This is the output of a geared drive that lifts a toy crane's boom.

- Datum: ceiling of the gear chamber, z outward.
- Bearing: a greased ABS bore from z = 0 to 7.5, narrowing outward from 11.94 to 11.78 mm. The chamber behind it is 13.3 mm wide for 0.9 mm.
- Boom: starts at z = 7.9. Its axle, 9.4 mm with four keyways 2.3 mm from the axis, reaches in to z = −0.1 and must be driven and gripped.
- Last gear: its face is at z = −1.1, with twelve notches 0.55 mm deep, 45° flanks and radii 4.2 to 5.2 mm. Its bore is 5.46 mm, and it slides back to skip.
- A 2 mm steel pin from z = −0.1 inward turns with the hub. A collar on it begins at z = −6.6.
- Spring force: 21 to 26 N. Torque: 0.098 N m, slipping at up to 0.3.
- 50,000 a year.

It slides on grease in two places, in its bearing and under the skipping gear, so acetal suits it. It is moulded with the parting at its flange.

The stub is 11.8 mm across at the flange and narrows with the bore, which gives 0.14 mm of play in the bearing. It is 8 mm long, and its keyed socket has the same depth, so the axle stands on the floor. The socket narrows slightly inward and grips the axle's springy tip.

The flange is 12.8 mm across and 1 mm thick, and takes the spring's push. On its inner face stand twelve teeth, 0.5 mm high with 45° flanks, which let the gear climb out when a child forces the boom.

Behind them a spindle of 5.4 mm guides the gear and ends against the collar. The steel pin is pressed 6.5 mm deep, into a hole 0.02 mm under its size. A flat on the flange's rim leaves room for the gate's mark.

The part in FreeCAD (millimetres):

```python
"""Luff hub. z points outward as in the brief, but the ceiling of the gear chamber is at z = 15.5 here."""

import FreeCAD as App
import Part
from FreeCAD import Vector
from math import radians, tan

PLATE = 8
DRAFT = 0.6
LEAD = 0.3  # lead-in of bores and shafts
AXLE_KEY = 2.3  # from the axis to the flanks of the four keyways
TIGHT_BORE = 9.38
KEY_PLAY = 0.04
GATE_FLAT = 0.4
WHEEL_WS = (1, 1, 1.2, 2.6)
CLUTCH_W = 6
FACE_GAP = 0.2
HUB_PIN_D = 2
PIN_PRESS = 0.02
PIN_LEAD = 0.2
MOUNT_T = 1.1
WHEEL_ZS = [MOUNT_T + FACE_GAP + sum(w + FACE_GAP for w in WHEEL_WS[:k]) for k in range(5)]
COLLAR_Z = WHEEL_ZS[-1]
CLUTCH_TEETH, CLUTCH_LIFT, CLUTCH_RAMP, CLUTCH_CREST = 12, 0.5, 45, 0.6  # number, height, flank angle and top width of the face teeth
CLUTCH_RING = (4.25, 5.15)
CLUTCH_COLLAR_T = 1
CLUTCH_Z = COLLAR_Z + CLUTCH_LIFT
SPRING_Z = COLLAR_Z + CLUTCH_COLLAR_T
FLANGE_Z = CLUTCH_Z + CLUTCH_W
SPINDLE_D, FLANGE_D, FLANGE_T = 5.4, 12.8, 1
STUB_D = 11.8
STUB_Z = FLANGE_Z + FLANGE_T
SLOPE = tan(radians(DRAFT))

Z_AXIS = Vector(0, 0, 1)


def polygon_face(points):
    return Part.Face(Part.makePolygon(points + points[:1]))


def turned(*profile):
    """A solid of revolution about z, from (radius, z) corners."""
    face = polygon_face([Vector(r, 0, z) for r, z in profile])
    return face.revolve(Vector(0, 0, 0), Z_AXIS, 360)


def keyed_socket(top, floor):
    """A blind keyed bore; with its draft it grips the springy tip of an axle."""
    depth = top - floor
    ease = 0.7 * depth * SLOPE
    r = TIGHT_BORE / 2 + ease
    key = AXLE_KEY + KEY_PLAY + ease
    narrowing = depth * SLOPE
    bore = Part.makeCone(r - narrowing, r, depth, Vector(0, 0, floor))
    bore.rotate(Vector(0, 0, 0), Z_AXIS, 45)  # keeps the seam inside a keyway
    slot = polygon_face([
        Vector(-key + narrowing, -TIGHT_BORE, floor),
        Vector(key - narrowing, -TIGHT_BORE, floor),
        Vector(key, -TIGHT_BORE, top),
        Vector(-key, -TIGHT_BORE, top),
    ]).extrude(Vector(0, 2 * TIGHT_BORE, 0))
    cross = slot.fuse(slot.rotated(Vector(0, 0, 0), Z_AXIS, 90)).removeSplitter()
    return bore.common(cross)


def mouth(d, z, way, size=LEAD):
    """The lead-in of a bore that runs from z up (way 1) or down (way -1)."""
    return Part.makeCone(d / 2 + size, d / 2 - size, 2 * size, Vector(0, 0, z), Vector(0, 0, way))


def clutch_tooth():
    """A face tooth on +x that hangs from z = 0."""
    inner, outer = CLUTCH_RING
    top = CLUTCH_CREST / 2
    base = top + CLUTCH_LIFT / tan(radians(CLUTCH_RAMP))
    face = polygon_face([
        Vector(inner, -top, -CLUTCH_LIFT),
        Vector(inner, top, -CLUTCH_LIFT),
        Vector(inner, base, 0),
        Vector(inner, -base, 0),
    ])
    return face.extrude(Vector(outer - inner, 0, 0))


end = STUB_Z + PLATE

floor, r_end = end - PLATE, STUB_D / 2 - (end - STUB_Z) * SLOPE
r_spindle = SPINDLE_D / 2 - (FLANGE_Z - SPRING_Z) * SLOPE
part = turned((0, SPRING_Z), (r_spindle - LEAD, SPRING_Z), (r_spindle, SPRING_Z + LEAD), (SPINDLE_D / 2, FLANGE_Z), (FLANGE_D / 2, FLANGE_Z), (FLANGE_D / 2, STUB_Z),
              (STUB_D / 2, STUB_Z), (r_end, end - LEAD), (r_end - LEAD, end), (0, end))

tooth = clutch_tooth().translated(Vector(0, 0, FLANGE_Z))
part = part.multiFuse([tooth.rotated(Vector(0, 0, 0), Z_AXIS, k * 360 / CLUTCH_TEETH) for k in range(CLUTCH_TEETH)])

# A flat on the +x side of the rim, which leaves room for the gate's vestige.
part = part.cut(Part.makeBox(2 * GATE_FLAT, FLANGE_D, FLANGE_T, Vector(FLANGE_D / 2 - GATE_FLAT, -FLANGE_D / 2, FLANGE_Z)))

part = part.cut(keyed_socket(end, floor))
part = part.cut(mouth(TIGHT_BORE + 0.1, end, -1, 0.2))

# The pin hole opens into the socket.
pin_d = HUB_PIN_D - PIN_PRESS
part = part.cut(Part.makeCylinder(pin_d / 2, floor - SPRING_Z + 1, Vector(0, 0, SPRING_Z)))
part = part.cut(mouth(pin_d, SPRING_Z, 1, PIN_LEAD))

result = part.removeSplitter()
Part.show(result)
```
